- Guides the right side of a disk tray in a server bay's groove and stops it rattling.
- Datum: x from the outer face of the tray's steel wall, y from the tray's front face, z from the groove's floor, in mm.
- Groove: 17.5 high, starts at y 12.8; the bay's side is at x 2.5. The tray enters rear end first.
- Steel wall: three hooks, 3.3 high, centred at z 4.8, with tips at y 17.2, 61.4 and 95.7 pointing forward. Each leaves a gap of 1.15 to the wall, its outer face is at x 1.75, and its root ends 3.8 behind its tip.
- The rail is put over the hooks and pressed rearward; a front block at y 12.5 then shuts it in.
- Countersunk M3 × 5 disk screws pass at y 28.8 and 105.4, z 4, with heads below the surface.
- A fitted disk can draw the wall inward by 0.3.
- 500 insertions, dry air, UL 94 V-0. Yearly need: 100,000.

Play has to go in two directions without extra springs, so the rail flexes itself. PC-ABS V0 is tough enough for that, and one two-plate mould opening across the rail makes everything.

- **Body:** 2.3 mm thick and 17 mm high, which leaves 0.2 mm at the side and 0.5 mm in height.
- **Bridges:** two arches, 14 mm long and 0.95 mm thick, rise to 17.7 mm and flatten by 0.2 mm in the groove.
- **Tongues:** two, 9.6 mm long and 1 mm thick, with 0.7 mm bumps. They give 0.5 mm, and still press by 0.2 mm with the wall drawn in by 0.3 mm.
- **Ledges:** 1.25 mm thick for a 1.15 mm gap, with a ramp that starts the wedge. Each lies in a window, so the mould needs no slide.
- **Tip:** the last 6 mm narrows by 1.5 mm at top and bottom, and the outer face by 0.9 mm over 3 mm, to find the groove.

The part in FreeCAD (millimetres):

```python
"""Right rail. Its inner face lies at x = 0."""

import math

import FreeCAD as App
import Part
from FreeCAD import Vector

WIDTH, HEIGHT, LENGTH = 76, 18, 116
DRAFT = 0.6
SEAT_W, FLOOR_Z = 70.2, 1
DISK_SCREWS = [(28.8 + i * 76.6, FLOOR_Z + 3) for i in (0, 1)]
DISK_SCREW_D, COUNTERSINK_D = 3.4, 6  # for ISO 7046 M3 x 5; disk and screws are fitted by the user
SHEET = 0.6
WALL_X = SEAT_W / 2 + SHEET
CORNER_R = 0.5
HOOK_RISE = 1.75
RAIL_T, RAIL_H, RAIL_START = WIDTH / 2 - WALL_X, 17, 12.6
TIP_L, TIP_DROP, LEAD, LEAD_L = 6, 1.5, 0.9, 3
WINDOW_Y, WINDOW_Z, WINDOW_L, WINDOW_H = (17.1, 61.3, 95.6), 4.8, 6.6, 3.4
LEDGE_L = 2.3
LEDGE_RAMP = 0.55
LEDGE_GRIP = 0.1
LEDGE_T = HOOK_RISE - SHEET + LEDGE_GRIP
BRIDGE_Y, BRIDGE_RISE, BRIDGE_SILL = (38.2, 90), 0.7, 14.4
BRIDGE_L, BRIDGE_T = 14, 0.95  # thick enough to fill, and so longer, to give 0.2 in the groove
TONGUE_Y, TONGUE_Z, TONGUE_L, TONGUE_W, TONGUE_T = (36.6, 80.4), 5.8, 9.6, 2.8, 1
RELIEF_L, RELIEF_H, BUMP, BUMP_L = 11.8, 5.2, 0.7, 4
DIMPLE, DIMPLE_D = (107.7, 11.2), 3
EJECTORS = {4: [(y, 11.4) for y in (26, 38, 89.6)], 2.5: [(y, 1.7) for y in (15.2, 37.6, 56.5, 76.5)]}  # marks by diameter


def profile(pieces):
    """Closed wire through corners [point] and arcs [start, middle, end], joined by straight lines."""
    edges = []
    for piece, following in zip(pieces, pieces[1:] + pieces[:1]):
        if len(piece) == 3:
            edges.append(Part.Arc(*piece).toShape())
        edges.append(Part.makeLine(piece[-1], following[0]))
    return Part.Wire(edges)


def rounded(before, corner, after, radius):
    """Start, middle and end of the arc that rounds a corner."""
    a = (before - corner).normalize()
    b = (after - corner).normalize()
    half = a.getAngle(b) / 2
    reach = radius / math.tan(half)
    middle = corner + (a + b).normalize() * (radius / math.sin(half) - radius)
    return [corner + a * reach, middle, corner + b * reach]


def drafted(wire, length, draft):
    """Solid from a wire across x, length along x, narrowing by the draft angle with sharp corners."""
    inset = abs(length) * math.tan(math.radians(draft))
    end = wire.makeOffset2D(-inset, join=2).Wires[0]  # join 2: intersection
    end.translate(Vector(length, 0, 0))
    return Part.makeLoft([wire, end], True, True)


def prism(points, z, height):
    """Solid from (x, y) points at z, height upwards."""
    corners = [Vector(x, y, z) for x, y in points]
    return Part.Face(Part.makePolygon(corners + corners[:1])).extrude(Vector(0, 0, height))


def drill(diameter, depth, place):
    """Cylinder from the outside of the rail inwards."""
    return Part.makeCylinder(diameter / 2, depth, Vector(RAIL_T, *place), Vector(-1, 0, 0))


tip = [
    Vector(0, LENGTH - TIP_L, 0),
    Vector(0, LENGTH, TIP_DROP),
    Vector(0, LENGTH, RAIL_H - TIP_DROP),
    Vector(0, LENGTH - TIP_L, RAIL_H),
]
outline = [
    [Vector(0, RAIL_START, 0)],
    [tip[0]],
    rounded(tip[0], tip[1], tip[2], 0.8),
    rounded(tip[1], tip[2], tip[3], 0.8),
    [tip[3]],
]
for y in reversed(BRIDGE_Y):  # spring bridges take up the play in height
    outline.append([
        Vector(0, y + BRIDGE_L / 2, RAIL_H),
        Vector(0, y, RAIL_H + BRIDGE_RISE),
        Vector(0, y - BRIDGE_L / 2, RAIL_H),
    ])
outline.append([Vector(0, RAIL_START, RAIL_H)])
rail = drafted(profile(outline), RAIL_T, DRAFT)

# the tip leads in sideways too
lead = prism([(RAIL_T, LENGTH - LEAD_L), (RAIL_T, LENGTH), (RAIL_T - LEAD, LENGTH)], 0, HEIGHT)
rail = rail.cut(lead)

# slots that free the bridges, and windows for the hooks
for y in BRIDGE_Y:
    a, b, z = y - BRIDGE_L / 2, y + BRIDGE_L / 2, RAIL_H - BRIDGE_T
    slot = profile([
        [Vector(0, a, z), Vector(0, y, z + BRIDGE_RISE), Vector(0, b, z)],
        [Vector(0, b, BRIDGE_SILL)],
        [Vector(0, a, BRIDGE_SILL)],
    ])
    rail = rail.cut(drafted(slot, RAIL_T, -DRAFT))
for y in WINDOW_Y:
    low, high = WINDOW_Z - WINDOW_H / 2, WINDOW_Z + WINDOW_H / 2
    window = profile([
        [Vector(0, y, low)],
        [Vector(0, y + WINDOW_L, low)],
        [Vector(0, y + WINDOW_L, high)],
        [Vector(0, y, high)],
    ])
    rail = rail.cut(drafted(window, RAIL_T, -DRAFT))

# ramped ledges that wedge under the hooks
for y in WINDOW_Y:
    half = WINDOW_H / 2 + 0.1
    ledge = prism(
        [(0, y - 1), (LEDGE_T, y - 1), (LEDGE_T, y + LEDGE_L / 2), (LEDGE_T - LEDGE_RAMP, y + LEDGE_L), (0, y + LEDGE_L)],
        WINDOW_Z - half,
        2 * half,
    )
    rail = rail.fuse(ledge)

# room for the tongues
for y in TONGUE_Y:
    x, low, high = RAIL_T - TONGUE_T, TONGUE_Z - RELIEF_H / 2, TONGUE_Z + RELIEF_H / 2
    corners = [
        Vector(x, y, low),
        Vector(x, y + RELIEF_L, low),
        Vector(x, y + RELIEF_L, high),
        Vector(x, y, high),
    ]
    relief = profile([rounded(corners[i - 1], corners[i], corners[(i + 1) % 4], CORNER_R) for i in range(4)])
    rail = rail.cut(drafted(relief, RAIL_T, -DRAFT)).cut(drafted(relief, -RAIL_T, -DRAFT))

# tongues take up the play in width, also with the walls drawn onto a disk
for y in TONGUE_Y:
    tongue = prism(
        [(RAIL_T - TONGUE_T, y - 1), (RAIL_T, y - 1), (RAIL_T, y + TONGUE_L - BUMP_L),
         (RAIL_T + BUMP, y + TONGUE_L - BUMP_L / 2), (RAIL_T, y + TONGUE_L), (RAIL_T - TONGUE_T, y + TONGUE_L)],
        TONGUE_Z - TONGUE_W / 2,
        TONGUE_W,
    )
    rail = rail.fuse(tongue)

for place in DISK_SCREWS:
    countersink = Part.makeCone(
        COUNTERSINK_D / 2, 0, COUNTERSINK_D / 2, Vector(RAIL_T, *place), Vector(-1, 0, 0)
    )
    rail = rail.cut(drill(DISK_SCREW_D, 2 * RAIL_T, place)).cut(countersink)
rail = rail.cut(drill(DIMPLE_D, 0.8, DIMPLE))
for d, places in EJECTORS.items():
    for place in places:
        rail = rail.cut(drill(d, 0.1, place))

result = rail.removeSplitter()
Part.show(result)
```
